- Carries the harness clamp beside a robot's elbow, clear of the lower arm.
- Coordinates: X along the forearm, Z up, from the point on the roll axis straight above the elbow's axis, which lies 210 mm below; sideways distances from the middle plane.
- Housing: a flat face 108 mm out, with M6 threads at X 127 and 152, Z −35 and 55.
- Clamp: its seat must lie 211 mm out, centred on X 40, Z 8. Four M5 screws at ±45 × ±9 mm hold it; the long row falls 22° toward the tool. Its foot is 102 × 52 mm.
- The lower arm's rounded end swings within 122 mm of the elbow's axis.
- Harness pull: up to 200 N along the forearm, 38 mm above the seat.
- 600 a year, spatter and damp.

The clamp's seat stands 103 mm outside the housing's face and behind its threads, so the part is a step: a plate, two legs and two feet. Laser cutting and two square bends make it from one 6 mm S235 sheet, powder coated, with no welding.

The pull acts 141 mm above the housing face, which gives 28,200 N mm. Two legs 26 mm wide and 6 thick have a modulus of 312 mm³, so the stress is 90 MPa, safe for mild steel. Between them the sheet is open.

The thickness also gives the clamp's M5 screws 6 mm of thread, so no nuts are needed on the hidden side. The feet have 6.6 mm holes for the M6 screws.

The plate's lowest edge is at Z −48, more than 160 mm from the elbow's axis, so the lower arm's rounded end swings past freely.

The part in CadQuery (millimetres):

```python
"""Elbow bracket. Here x runs along the forearm, y is the brief's Z, and z points outward from the plate's inner face, 205 mm out from the middle plane."""

import math
import cadquery as cq

RISE = 22


def polar(r, angle):
    return r * math.cos(math.radians(angle)), r * math.sin(math.radians(angle))


def grid(us, vs):
    return [(u, v) for u in us for v in vs]


def outline(circles):
    """The wire of a band drawn anticlockwise round circles (u, v, r)."""
    spans = []
    for (au, av, ra), (bu, bv, rb) in zip(circles, circles[1:] + circles[:1]):
        length = math.hypot(bu - au, bv - av)
        heading = math.degrees(math.atan2(bv - av, bu - au) + math.asin((ra - rb) / length))
        u, v = polar(1, heading - 90)
        spans.append(((au + u * ra, av + v * ra), (bu + u * rb, bv + v * rb)))
    band = cq.Workplane("XY").moveTo(*spans[0][0])
    for (_, end), (following, _) in zip(spans, spans[1:] + spans[:1]):
        band = band.lineTo(*end).tangentArcPoint(following, relative=False)
    return band.close()


ARM_FACE = -205
BOX_HALF = 108
STRAP_SPOTS = grid((127, 152), (-35, 55))
BRACKET = 6
ELBOW_CLAMP = (40, 8, -RISE)

STRAP_BEND, STRAP_END = 94, 162
FOOT = BOX_HALF + ARM_FACE  # the feet's outer face
WEB = STRAP_BEND + BRACKET  # the web's inner face

# The folded sheet seen from the side, with each bend's inside radius one thickness
folded = (
    cq.Workplane("XZ")
    .moveTo(-30, 0)
    .lineTo(STRAP_BEND, 0)
    .tangentArcPoint((WEB, -BRACKET), relative=False)
    .lineTo(WEB, FOOT + 2 * BRACKET)
    .tangentArcPoint((WEB + 2 * BRACKET, FOOT), relative=False)
    .lineTo(STRAP_END + 10, FOOT)
    .lineTo(STRAP_END + 10, FOOT + BRACKET)
    .lineTo(WEB + 2 * BRACKET, FOOT + BRACKET)
    .tangentArcPoint((WEB + BRACKET, FOOT + 2 * BRACKET), relative=False)
    .lineTo(WEB + BRACKET, -BRACKET)
    .tangentArcPoint((STRAP_BEND, BRACKET), relative=False)
    .lineTo(-30, BRACKET)
    .close()
    .extrude(100, both=True)
)

# The outline seen from above
blank = outline(
    [(-8, -28, 8), (40, -38, 10), (STRAP_END - 3, -45, 3), (STRAP_END - 3, 65, 3), (60, 58, 10), (-8, 38, 8)]
).extrude(120, both=True)

# The gap between the two straps
gap = (
    cq.Workplane("XY")
    .box(100, 64, 240, centered=(False, False, True))
    .edges("|Z and <X")
    .fillet(1)
    .translate((STRAP_BEND - 1, -22, 0))
)

bracket = folded.intersect(blank).cut(gap)

# Clearance holes in the feet
bracket = (
    bracket.copyWorkplane(cq.Workplane("XY", origin=(0, 0, BRACKET)))
    .pushPoints(STRAP_SPOTS)
    .hole(6.6)
)

# M5 clamp threads through the plate
u, v, turn = ELBOW_CLAMP
result = (
    bracket.copyWorkplane(cq.Workplane("XY", origin=(u, v, BRACKET)).transformed(rotate=(0, 0, turn)))
    .rarray(90, 18, 2, 2)
    .hole(5, BRACKET)
)
```
